The mist head of a disinfection robot is assembled and water-tested on one tray, then lowered into a bowl. Datum: the head's axis, front at −y.

- Three M5 posts at 68 mm radius, at 0°, 120° and 240° from the front, carry the tray. Three M5 pillars midway between them clamp a full one-litre tank on the axis. It stands on the tray by a foam ring, 70 mm inside and 105 mm outside.
- Where the tray lies, the bowl's inside radius grows from 187 to 190 mm. A rubber seal on the tray's edge closes the gap.
- Two 60 mm fans (screws 50 mm apart) at x = ±128 stand on the tray and blow air up through it. No other air may pass.
- M3 screws: pump at (±24, −112); circuit board at (±45, 99) and (±45, 145); air sensor at (−105, 80) and (−105, 130).
- Cable grommet of 17 mm bore, with one 5 mm lead, for a 20 mm hole at (−78, 62); M6 drain nipple at (−95, −55).
- Peroxide vapour; the filled head weighs about 6 kg.
- 300 a year.

Everything stands on one level, so a flat disc will do: 4 mm aluminium 5052, laser cut, drilled and tapped. The thickness gives the M5 pillars five turns of thread, so most of the parts screw in without nuts and can be mounted from above.

The disc's radius is 184 mm. That leaves 3 mm to the bowl at the underside, which the seal bridges. Two 56 mm holes under the fans are the only large openings, so the air has to go through them. The drain nipple fills one of the other two. A grommet of 17 mm bore does not fill its own: round the 5 mm lead it leaves about 2 cm² open, where the fans' air escapes back into the bowl. The wiring's designer is therefore asked for a closed grommet instead, for the same 20 mm hole in 4 mm sheet, its membrane pierced to 4 mm so that it grips the lead. The lead is drawn through before its plug goes on.

The carrying posts and the tank's pillars share one circle of 68 mm. The tank's weight enters just inside it, through the foam ring, and hardly bends the plate. The posts' screws pass 5.5 mm clearance holes. This alloy resists peroxide vapour, so it stays bare.

The part in build123d (millimetres):

```python
"""Head tray. Heights count from the floor under the robot."""

import math
from build123d import *

CLEAR = {3: 3.4, 4: 4.5, 5: 5.5, 6: 6.6, 8: 9.0}  # ISO 273 medium
SIDES = (-1, 1)


def both(points):
    return [(side * x, y) for side in SIDES for x, y in points]


BOWL_SCREWS = 68
MIST_BOARD = (100, 56)
BOARD_EDGE = 5
MIST_FAN = (60, 25, 50)
HEAD_HOLE_D = 20  # for a closed grommet that grips the 5 mm lead
HEAD_TRAY_Z = (1750, 1754)
HEAD_TRAY_R = 184
TRAY_DRAIN = (-95, -55)
HEAD_FANS, PUMP_AT, MIST_AT, HEAD_HOLE, AIR_SENSOR_AT = both([(128, 0)]), (0, -112), (0, 122), (-78, 62), (-105, 105)
DOWN = (Align.CENTER, Align.CENTER, Align.MAX)
FLIP = Rot(180, 0, 0)


def sin(angle):
    return math.sin(math.radians(angle))


def cos(angle):
    return math.cos(math.radians(angle))


def around(azimuth, radius):
    return (radius * sin(azimuth), -radius * cos(azimuth))


def level(points, z, under=False):
    """Places on a level face, looking up or, under it, down."""
    return [Pos(x, y, z) * (FLIP if under else Pos()) for x, y in points]


def grid(dx, dy, x=0, y=0):
    return [(x + i * dx / 2, y + j * dy / 2) for i in SIDES for j in SIDES]


def ring(radius, count, start=0):
    return [around(start + 360 * k / count, radius) for k in range(count)]


def holes(places, diameter, depth):
    """Holes that run from each place along its -z."""
    with Locations(*places):
        Cylinder(diameter / 2, depth, align=DOWN, mode=Mode.SUBTRACT)


def board_holes(size, at=(0, 0)):
    return grid(size[0] - 2 * BOARD_EDGE, size[1] - 2 * BOARD_EDGE, *at)


def fan_screws(fan, x=0, y=0):
    return [(x + s * fan[2] / 2, y + s * fan[2] / 2) for s in SIDES]


def pump_screws():
    return [(PUMP_AT[0] + s * 24, PUMP_AT[1]) for s in SIDES]


def air_sensor_screws():
    return [(AIR_SENSOR_AT[0], AIR_SENSOR_AT[1] + s * 25) for s in SIDES]


def tank_pillars():
    return ring(BOWL_SCREWS, 3, 60)


low, top = HEAD_TRAY_Z
with BuildPart() as tray:
    with BuildSketch(Plane.XY.offset(low)):
        Circle(HEAD_TRAY_R)
        with Locations(*HEAD_FANS):
            Circle(28, mode=Mode.SUBTRACT)
        with Locations(HEAD_HOLE):
            Circle(HEAD_HOLE_D / 2, mode=Mode.SUBTRACT)
    extrude(amount=top - low)
    holes(level(ring(BOWL_SCREWS, 3), top), CLEAR[5], 4)
    holes(level(tank_pillars(), top), 5, 4)
    holes(level([TRAY_DRAIN], top), 6, 4)
    holes(level([p for at in HEAD_FANS for p in fan_screws(MIST_FAN, *at)], top), 4, 4)
    holes(level(pump_screws() + air_sensor_screws() + board_holes(MIST_BOARD, MIST_AT), top), 3, 4)

result = tray.part
```
